What touches the floor under our walking robot's foot is yours to design.

It goes under a flat aluminium foot plate, 70 mm wide, with round ends, from y = -157 at the toe to y = 68 at the heel; y = 0 is below the ankle. A thin shoe cover surrounds the plate. Its lower rim is 96 mm wide and runs from y = -165 to y = 75, and the edge of your part should follow it.

One foot carries up to 700 N standing, and more for a moment at each step. It must grip on stone, vinyl and wood, soften the landing, and leave no mark. It must not let the foot rock, because the robot balances through its ankles. Dry rooms only. Left and right feet take the same part: 60 a year.

Grip and a soft landing call for rubber; steady balance calls for little of it. I take a flat sheet of natural rubber, 6 mm thick. Under the plate's 14,700 mm², 700 N is 0.05 MPa. With a modulus of about 3 MPa that presses it in by some 0.1 mm, so the ankle still feels a firm floor.

The outline follows the shoe: 240 mm long, and 96 mm wide from y = -60 to the ankle, with a rounded toe and heel. It is the same left and right of its middle, so one part fits both feet.

A flat part without a tread needs no mould. It is cut from sheet by water jet. A laser would leave a burnt edge that soils the floor, and tumbling does not take it off soft rubber. It is bonded over the plate's whole face, so no screw head can reach the floor as the rubber wears. A non-marking grade has to be ordered, and tried on pale vinyl.

The model, in build123d:

```python
"""Sole."""

import math
from build123d import *

SOLE = 6


def polar(radius, angle, centre=(0, 0)):
    return (centre[0] + radius * math.cos(math.radians(angle)), centre[1] + radius * math.sin(math.radians(angle)))


def mirrored(points):
    """The whole outline from its right half."""
    return [*points, *((-p[0], *p[1:]) for p in reversed(points) if p[0])]


def lobes(plane, *circles):
    """The outline that a belt takes counter-clockwise round circles (u, v, radius); a negative radius is a hollow, 0 a corner."""
    runs = []
    for a, b in zip(circles, circles[1:] + circles[:1]):
        normal = math.degrees(math.atan2(b[1] - a[1], b[0] - a[0]) - math.acos((a[2] - b[2]) / math.dist(a[:2], b[:2])))
        runs.append((polar(a[2], normal, a), polar(b[2], normal, b), normal))
    with BuildSketch(plane) as sketch:
        with BuildLine():
            for before, after, circle in zip(runs[-1:] + runs, runs, circles):
                if circle[2]:
                    turn = (after[2] - before[2]) % math.copysign(360, circle[2])
                    ThreePointArc(before[1], polar(circle[2], before[2] + turn / 2, circle), after[0])
                Line(*after[:2])
        make_face()
    face = sketch.sketch.face()
    return face if face.normal_at().dot(plane.z_dir) > 0 else -face


with BuildPart() as part:
    extrude(lobes(Plane.XY, *mirrored([(6, -131, 34), (10, -60, 38), (10, 0, 38), (10, 42, 33)])), SOLE)

result = part.part
```
